Each front caster of a robotic mower needs one of these, 40,000 a year, to hold its wheel and let it trail. Datum is the swivel axis at ground level. The wheel is 70 mm across and 26 wide with its shims, on a 7.94 mm pin 22 mm behind the axis and 35 up. A 9.9 mm steel stem rises from 71 mm. The fixed holder's sleeve, 15.8 mm across, rests on this part at 84 mm, and screw heads hang down to 81.5 mm at 21 mm radius. The fork turns endlessly, within a 75 mm radius. A hard knock can put the mower's full weight, 92 N, on one wheel. It works in wet grass and grit.

Weight on a trailing wheel tries to pry the fork off its stem: 92 N x 22 mm is 2.0 N m. That calls for a stiff plastic and a deep boss, so I mould it in PA6-GF30.

The boss is 17.6 mm across and runs from 71 to 84 mm. Its lower 8 mm grips the stem with 0.08 mm of interference, and the bore opens above so that the stem starts easily. The prying moment puts about 6 x 2,020/(9.9 x 8²) = 19 MPa on the gripping length. The boss's top is the face that meets the holder.

Two 3.1 mm cheeks stand 26.6 mm apart at the pin, which leaves the wheel 0.6 mm of play. A 3.5 mm crown joins them, with a rib on top that ends 1 mm below the screw heads. Slides in the mould form the pin holes.

CAD program (CadQuery, mm):

```python
"""Caster fork."""

import math
import cadquery as cq

RIB_DRAFT = 0.6
BEARING_608 = (8, 22, 7)
TRAIL = 22
CASTER_R = 35
FORK_TOP = 84
FORK_GAP = 26.6
STEM_Z = (71, 127)
CASTER_STEM_D = 10
STEM_PLAY = 0.1
STEM_GRIP = 8


def slope(degrees):
    return math.tan(math.radians(degrees))


def peg(z0, z1, d, draft=RIB_DRAFT):
    """A round of diameter d at z0 that narrows toward z1; it widens with a negative draft."""
    height = abs(z1 - z0)
    return cq.Solid.makeCone(
        d / 2, d / 2 - height * slope(draft), height,
        cq.Vector(0, 0, z0), cq.Vector(0, 0, z1 - z0),
    )


def prism(x0, x1, width, z0, z1, draft=RIB_DRAFT):
    """A rectangle from x0 to x1 at z0, drawn up to z1 and narrowing by the draft."""
    inset = 2 * (z1 - z0) * slope(draft)
    return (
        cq.Workplane("XY", origin=((x0 + x1) / 2, 0, z0))
        .rect(x1 - x0, width)
        .workplane(offset=z1 - z0)
        .rect(x1 - x0 - inset, width - inset)
        .loft(ruled=True)
    )


gap = FORK_GAP / 2
crown = FORK_TOP - 6
side = [
    (-13, crown),
    (-13, crown - 9),
    (TRAIL - 9, CASTER_R - 5),
    (TRAIL - 4, CASTER_R - 9),
    (TRAIL + 4, CASTER_R - 9),
    (TRAIL + 9.5, CASTER_R - 3),
    (TRAIL + 4, crown),
]

profile = cq.Workplane("XZ").polyline(side).close().extrude(30, both=True)
grip = (
    cq.Workplane("XY", origin=(0, 0, STEM_Z[0]))
    .circle((CASTER_STEM_D - STEM_PLAY - 0.08) / 2)
    .extrude(STEM_GRIP)
)
axle = (
    cq.Workplane("XZ", origin=(TRAIL, 0, CASTER_R))
    .circle(BEARING_608[0] / 2 + 0.03)
    .extrude(25, both=True)
)

fork = (
    prism(-12, TRAIL + 12, 2 * (gap + 3.2), CASTER_R - 10, crown)
    .intersect(profile)
    .cut(prism(-9, 60, 2 * (gap + 0.1), CASTER_R - 10, crown - 3.5))
    .union(peg(crown - 1, FORK_TOP, 17.6))
    .union(peg(crown - 1, STEM_Z[0], 17.6))
    .union(prism(7, TRAIL + 2, 2.4, crown - 1, crown + 2.5))
    .cut(grip)
    .cut(peg(STEM_Z[0] + STEM_GRIP, FORK_TOP, CASTER_STEM_D - STEM_PLAY, -1.5))
    .cut(axle)
)

result = fork
```
